Buoyancy is needed high in the stern of a 100 m underwater vehicle, one piece on each side. Dimensions are in mm, with y outboard from the centreline and z up from the ground.

1. Give at least 80 g of lift in fresh water at full depth.
2. Fill the 50 mm between an arch in front and a washer and nut behind. An M5 rod runs fore and aft through both at y 62, z 180.
3. Stand on a flat plate at z 162. A bolt head rises 6 mm from it at y 97, on a washer 10 across.
4. Stay outboard of y 41, where a deck fitting begins.
5. Stay under the hull skin, whose inside passes through (y, z) = (41, 207), (80, 202), (103, 195) and (119, 186).
6. Not turn on the rod.
7. 60 a year.

Lift comes from volume, so the block follows the space it is given. I rout it from rigid closed-cell polyurethane of 200 kg/m³, a grade meant for 100 m. The section is constant along its 50 mm, so one outline cut makes almost all of it.

The flat underside stands on the plate at z 162, and the inboard face stops at y 41.4. These two faces keep the block from turning, so a single 5.5 mm rod hole is enough. The top slopes outboard with 40 mm radii and stays 2.5 mm or more under the skin.

A half-round groove of 8 mm radius runs the full length over the bolt. The corner of the head lies about 7.4 mm from the groove's centre, so it clears.

About 113 cm³ remains. At 0.8 g of lift per cm³ that gives 90 g. The outline is symmetrical end to end, so the same piece turned round serves the other side.

The model, in CadQuery:

```python
"""Stern float. Stands on the flat plate, and clears its bolt.

X is the brief's y (outboard from the centreline), Y is its z (up from the ground), and Z runs fore and aft along the 50 mm.
"""

import cadquery as cq

CLEAR = {2.5: 2.9, 3: 3.4, 4: 4.5, 5: 5.5, 6: 6.6}  # clearance holes, ISO 273
SEAM = 150
WINDOW_W = 82
PLATE = 12
FIN_TOP = SEAM + PLATE
BOLT_Y = 97
FLOAT_R = 40
FLOAT = [(128, SEAM), (123, 180), (96, 199), (50, 210)]
SIDE_FLOAT_Y = WINDOW_W / 2 + 0.4
STERN_FLOAT_T = 50
FLOAT_RODS = [(62, 180)]
INSET = 5.5

side = [(y - INSET, max(z - INSET, SEAM)) for y, z in FLOAT]

# outboard half of the float, its upper corners rounded
slab = (
    cq.Workplane("XY")
    .polyline([(0, SEAM)] + side + [(0, side[-1][1])])
    .close()
    .extrude(STERN_FLOAT_T)
    .edges("|Z")
    .filter(lambda e: e.Center().x > 1 and e.Center().y > SEAM + 1)
    .fillet(FLOAT_R)
)

# keep what is outboard of the window and above the plate
slab = slab.intersect(
    cq.Workplane("XY", origin=(SIDE_FLOAT_Y, FIN_TOP, 0)).box(100, 100, STERN_FLOAT_T, centered=False)
)

# rod hole, and room for the bolt
rods = cq.Workplane("XY").pushPoints(FLOAT_RODS).circle(CLEAR[5] / 2).extrude(STERN_FLOAT_T)
bolt = cq.Workplane("XY").center(BOLT_Y, FIN_TOP).circle(16 / 2).extrude(STERN_FLOAT_T)

result = slab.cut(rods).cut(bolt)
```
